The wiring space of a 1U rack panel must be closed at the top, sides and rear. A fitter opens it with a screwdriver, with the cables connected and another panel right above.

Positions count from the panel's face (y), lower edge (z) and middle (x):
- The panel's flanges are 440 mm wide and reach back to y = 17. The upper one's underside is at z = 42.15, the lower one's top at z = 1.5.
- The tray's sides are 433 mm apart outside, with their tops at z = 40.35.
- Two lugs on the tray have M3 threads at x = ±71.9, z = 22, and rear faces at y = 96.6.
- Cables leave to the rear, up to z = 19.2. Those nearest the lugs are centred at x = ±55.1 and ±88.7, and are 7.5 mm thick.
- Mass 0.6 kg at most. It carries no load.
- Dry rooms; it must not rust. 20,000 a year.

With a panel right above, the cover can only come off to the rear, so it is a sliding hood. It is 1 mm DC01 steel from a progressive die, powder-coated. Its 56,400 mm² weigh about 0.44 kg; at 1.5 mm it would weigh 0.66 kg and break the limit.

It is 436 mm wide outside. That leaves 0.5 mm to the tray on each side, and its top has 0.5 mm under the upper flange, paint included.

The rear wall ends at z = 22, above the cables. Only two tongues, 14 mm wide, reach down between them to z = 13.5, so that there is sheet round the screw holes. The wall stops against the lugs.

The holes are 4 mm for M3 screws, because the cover can settle by 0.3 mm onto the tray's sides. Free corners are rounded by 2 mm and edges broken by 0.2 mm.

The model, in CadQuery:

```python
"""Cover."""

import cadquery as cq

HEIGHT = 43.65
DEPTH = 100
FRONT_T = 1.5
CORNER_R = 2  # free corners of the flanges, the cover and the tray
EDGE_BREAK = 0.2  # cut edges of front, cover and tray: the die's roll on one side, the burr brushed off on the other, both as chamfers
BANK_PITCH = 143.8
COVER_W = 436
COVER_T, COVER_R = 1, 1
PLAY = 0.5  # room to slide, paint included
COVER_TOP, COVER_FOOT = HEIGHT - FRONT_T - PLAY, FRONT_T + PLAY
COVER_FRONT, COVER_BACK = 2.5, DEPTH - 2.4  # the screw heads stand behind it
NOTCH_Z, TONGUE_W, TONGUE_Z = 22, 14, 13.5  # cable notches in the rear wall
COVER_HOLE = 4
LUGS = [-BANK_PITCH / 2, BANK_PITCH / 2]
LUG_Z = 22


def rear_wall(top):
    """Corners of the cover's rear wall, from left to right."""
    edge = COVER_W / 2 - COVER_T - COVER_R
    tongues = [(x + dx * TONGUE_W / 2, z) for x in LUGS for dx, z in ((-1, NOTCH_Z), (-1, TONGUE_Z), (1, TONGUE_Z), (1, NOTCH_Z))]
    return [(-edge, top), (-edge, NOTCH_Z), *tongues, (edge, NOTCH_Z), (edge, top)]


def crosses_sheet(edge):
    """Whether an edge runs across the thickness of the sheet."""
    return abs(edge.Length() - COVER_T) < 0.001


def on_rear_bend(edge):
    """Whether an edge is one of the lines where the rear bend begins or ends."""
    c = edge.Center()
    return abs(c.x) < 1 and c.y > COVER_FRONT + 1 and c.z > NOTCH_Z + 1


bend = COVER_T + COVER_R
half = COVER_W / 2

wall = (
    cq.Workplane("XZ")
    .polyline(rear_wall(COVER_TOP))
    .close()
    .extrude(-DEPTH)
    .edges("|Y")
    .edges("not >Z")
    .fillet(CORNER_R)
)
holes = cq.Workplane("XZ").pushPoints([(lug, LUG_Z) for lug in LUGS]).circle(COVER_HOLE / 2).extrude(-DEPTH)

# top and rear wall
cover = (
    cq.Workplane("YZ")
    .moveTo(COVER_FRONT, COVER_TOP)
    .lineTo(COVER_BACK - bend, COVER_TOP)
    .tangentArcPoint((COVER_BACK, COVER_TOP - bend), relative=False)
    .lineTo(COVER_BACK, TONGUE_Z)
    .lineTo(COVER_BACK - COVER_T, TONGUE_Z)
    .lineTo(COVER_BACK - COVER_T, COVER_TOP - bend)
    .tangentArcPoint((COVER_BACK - bend, COVER_TOP - COVER_T), relative=False)
    .lineTo(COVER_FRONT, COVER_TOP - COVER_T)
    .close()
    .extrude(half, both=True)
    .intersect(wall)
    .cut(holes)
    .edges()
    .filter(lambda e: not crosses_sheet(e) and not on_rear_bend(e))
    .chamfer(EDGE_BREAK)
)

sides = (
    cq.Workplane("XZ", origin=(0, COVER_FRONT, 0))
    .moveTo(-half, COVER_FOOT)
    .lineTo(-half, COVER_TOP - bend)
    .tangentArcPoint((-half + bend, COVER_TOP), relative=False)
    .lineTo(half - bend, COVER_TOP)
    .tangentArcPoint((half, COVER_TOP - bend), relative=False)
    .lineTo(half, COVER_FOOT)
    .lineTo(half - COVER_T, COVER_FOOT)
    .lineTo(half - COVER_T, COVER_TOP - bend)
    .tangentArcPoint((half - bend, COVER_TOP - COVER_T), relative=False)
    .lineTo(-half + bend, COVER_TOP - COVER_T)
    .tangentArcPoint((-half + COVER_T, COVER_TOP - bend), relative=False)
    .lineTo(-half + COVER_T, COVER_FOOT)
    .close()
    .extrude(-(COVER_BACK - bend - COVER_FRONT))
    .edges("|X")
    .edges("<Z")
    .fillet(CORNER_R)
    .edges("(not |Y) or <Z")
    .filter(lambda e: not crosses_sheet(e))
    .chamfer(EDGE_BREAK)
)

result = cover.union(sides)
```
